A hand pendant stands in a level holder plate on a driverless truck's post, and would lean over if the plate's hole alone held it. This part guides the grip below the plate. The grip is 40 mm in diameter and reaches 57 mm below the plate's underside; the hole is 41 mm, on the same axis. The post's face is 52 mm from that axis. The pendant weighs 0.45 kg, is lifted out and put back by hand many times a day, and must not jam on dirt. 200 a year.

Plain seamless tube does this job; the bead inside a common welded one could take up the grip's play. With 45 mm outside and a 2 mm wall, its bore is 41 mm, the same as the hole above, so the grip meets no step on its way in.

The grip has 1 mm of play in all. Over a length of 50 mm this lets it lean by little more than 1 degree. The sleeve ends 7 mm short of the grip and is open below, so dirt falls through.

The load is a hand's knock, for which a 2 mm wall of S235 is ample, and it is thick enough to weld to the holder plate without burning through. Outside, 29.5 mm remain to the post. Sawing to length and deburring both ends, inside and out, are the only work before welding and painting.

CAD program (CadQuery, mm):

```python
"""Holder sleeve."""

import cadquery as cq

HOLDER_SLEEVE = (45, 2, 50)


def make_holder_sleeve():
    """Under the holder, whose plate lies on its upper end at z = 50; it keeps the pendant's grip upright."""
    d, wall, length = HOLDER_SLEEVE
    return cq.Workplane("XY").circle(d / 2).circle(d / 2 - wall).extrude(length)


result = make_holder_sleeve()
```
